Behind this removable cover are the switchgear and hoses of a welding machine. It closes the back of the cabinet, carries the cooling fan and comes off for service.

Datum: centre line of the cabinet, at the top edge of a fixed strip below the opening; in mm.
- The opening is 503 high, and the frame is 996 wide outside.
- M5 threads in the frame at x ±478, z 24 and 364. The frame is welded, so expect errors of about half a millimetre.
- Fan: 120 square, centred at x -300, z 295, with four M4 screws on a 105 square. It sits inside and needs an air path through the cover.
- Air must also pass on the other side, at x 300.
- Fingers must not reach the fan.
- The cover needs an earth connection.
- One person must be able to lift it. 100 a year.

A flat sheet is enough here, because the frame backs it at both sides and near the top. I use 1.5 mm steel, laser cut and powder coated. At 992 x 501.5 mm it weighs about 6 kg, which one person can lift. It leaves 1 mm below, 0.5 mm above and 2 mm to the frame's outer face at each side.

Four 6.5 mm holes for M5 screws give 0.75 mm of play all round, enough for the welded frame.

The laser cuts the grille straight into the sheet, in place of a separate guard: seven slots of 90 x 5 mm at 14 mm pitch in front of the fan, and the same field at x 300. A finger doesn't pass 5 mm, but its tip can press in a little. ISO 13857 asks for 10 mm to the blades, and they turn about 8 mm behind the cover's outer face, so the fan still needs a 2 mm spacer. Each field opens about 31 cm².

Four 4.5 mm holes on a 105 mm square hold the fan. A 5 mm hole at x 290, z 105 takes the pressed-in earth stud.

CAD program (CadQuery, mm):

```python
"""Rear cover. z counts from the floor, so the datum at the strip's top edge lies at z = 225; y counts from the cabinet's front to the back, and x runs to the left as seen from behind."""

import cadquery as cq

BOTH = (-1, 1)
CLEAR = {3: 3.4, 4: 4.5, 5: 5.5, 6: 6.6, 8: 9, 10: 11}  # ISO 273 medium
HALF_W = 500
DESK_D = 880
DESK_Z = 730
SKIRT_Z = 100  # lower edge of the skins, top of the castors
TOP_T = 2
SKIN = 1.5
SEAM = 0.5
TUBE = 40
PAD_T = 10
FRAME_X = HALF_W - TOP_T
FRAME_TOP = DESK_Z - TOP_T
REAR_Y = DESK_D - TOP_T
SIDE_X = FRAME_X - TUBE / 2
LOW_Z = SKIRT_Z + PAD_T + TUBE / 2
HIGH_Z = FRAME_TOP - TUBE / 2
POST_Z = (HIGH_Z + LOW_Z) / 2
POST_HOLES = (-170, 170)
STRIP_TOP = 225  # rear connector strip

# places on the sheet, as (x, z)
FAN_AT = (-300, 520)
FAN_HOLES = 105
FAN_SCREWS = [(FAN_AT[0] + a * FAN_HOLES / 2, FAN_AT[1] + b * FAN_HOLES / 2) for a in BOTH for b in BOTH]
REAR_SCREWS = [(s * SIDE_X, POST_Z + z) for s in BOTH for z in POST_HOLES]
VENT_L, VENT_W, VENT_PITCH = 90, 5, 14
VENTS = [(s * FAN_AT[0], FAN_AT[1] + row * VENT_PITCH) for s in BOTH for row in range(-3, 4)]
STUD_D = 5
EARTH_STUD = (290, 330)

BOTTOM = STRIP_TOP + 1
TOP = FRAME_TOP - SEAM

# drawn on the outer face, extruded and cut towards the front
cover = (
    cq.Workplane("XZ", origin=(0, REAR_Y + SKIN, 0))
    .center(0, (BOTTOM + TOP) / 2)
    .rect(2 * (FRAME_X - TOP_T), TOP - BOTTOM)
    .extrude(SKIN)
    .edges("|Y")
    .fillet(2)
    .copyWorkplane(cq.Workplane("XZ", origin=(0, REAR_Y + SKIN, 0)))
    .pushPoints(REAR_SCREWS)
    .circle((CLEAR[5] + 1) / 2)
    .cutBlind(SKIN)
    .pushPoints(FAN_SCREWS)
    .circle(CLEAR[4] / 2)
    .cutBlind(SKIN)
    .pushPoints([EARTH_STUD])
    .circle(STUD_D / 2)
    .cutBlind(SKIN)
    .pushPoints(VENTS)
    .slot2D(VENT_L, VENT_W)
    .cutBlind(SKIN)
)

result = cover
```
